- Carries the heat of two motor controllers out of a sealed drone hull, and closes the window that they enter by.
- Inner face: two controllers, each 46 × 24 mm, are bonded at x ±38 mm from the centre. Together they give off 10 W.
- The same face seals on a sponge gasket round a 125 × 26 mm window, and rests on six metal spacers 6 mm across, at x −67, 0 and 67, y ±19 mm. M3 screws with 5.7 mm heads pass there from outside.
- Room: 200 mm long, 25.5 mm to the outboard side and 27 mm to the inboard side of the centreline, and 20 mm below the inner face.
- The air is almost still, at 30 °C. The plate should stay under 80 °C.
- Rain and river water. 300 a year.

With still air, surface decides. A flat plate of this size offers about 0.008 m² and would run far too hot, so it gets fins.

The plate is 164 × 48 × 1.5 mm. Five fins along its whole length, 10 mm high, 0.5 mm thick and 5 mm apart, would bring the surface to about 0.025 m². Air under a hot plate hardly moves, so this surface would shed at most about 3 W/m²K to it, or 0.075 W/K. Such fins radiate mostly at one another; black anodised, the plate would radiate from its envelope alone, 0.009 m² at 6.5 W/m²K, or 0.06 W/K. With 0.04 W/K lost to the inside, 10 W would lift it by at least 10 / 0.175 = 57 K, to 87 °C.

That is at least 7 K too hot. More or taller fins at this spacing would gain little: the plate holds the warm air down, and it would have to creep up to 82 mm along a 4.5 mm gap to get out. So the fins run across the plate: twenty, 36 mm long, 17 mm high and 0.5 mm thick, 67 / 8 = 8.375 mm apart, with the screws midway between them. There the air is out after 24 mm at most, and 3 W/m²K can be counted on. With the plate, they have 0.032 m² of surface and an envelope of 0.013 m², which bring the loss to 0.10 + 0.08 + 0.04 = 0.22 W/K. That makes 45 K and 75 °C. They end 18.5 mm below the inner face, within the 20 mm, and stay 1.1 mm clear of the screw heads.

Soft 3003 aluminium can be skived, so the fins are raised from the plate itself and no joint resists the heat. The strip is first milled down 1 mm along both edges, so that the blade raises fins only between them. The outline and the 3.4 mm holes are routed.

The fins reach from 23 mm outboard of the centreline to 13 mm inboard. They stop short there because the gimbal's lead loops past under the inboard edge, and comes within 17 mm of the centreline; that leaves it almost 4 mm. The inner face stays plain for adhesive and gasket.

The model, in CadQuery:

```python
"""Heat spreader. The dry face is on top; the fins hang in the open air, and +y is inboard."""

import cadquery as cq

CLEAR = {2: 2.4, 2.5: 2.9, 3: 3.4}  # clearance holes
SIDES = (1, -1)
SPREADER = (164, 48, 1.5)
SPREADER_CORNER = 3
FINS, FIN_Y, FIN_PITCH, FIN = 20, -5, 67 / 8, (0.5, 36, 17)  # skived, across the plate; the screws lie midway between them, and the gimbal's lead inboard
SPREADER_HOLES = [(x, side * 19) for x in (-67, 0, 67) for side in SIDES]

thick = SPREADER[2]
plate = (
    cq.Workplane("XY")
    .rect(*SPREADER[:2])
    .extrude(-thick)
    .edges("|Z")
    .fillet(SPREADER_CORNER)
    .pushPoints(SPREADER_HOLES)
    .hole(CLEAR[3])
)
fins = (
    cq.Workplane("XY", origin=(0, FIN_Y, -thick))
    .rarray(FIN_PITCH, 1, FINS, 1)
    .rect(*FIN[:2])
    .extrude(-FIN[2])
)

result = plate.union(fins)
```
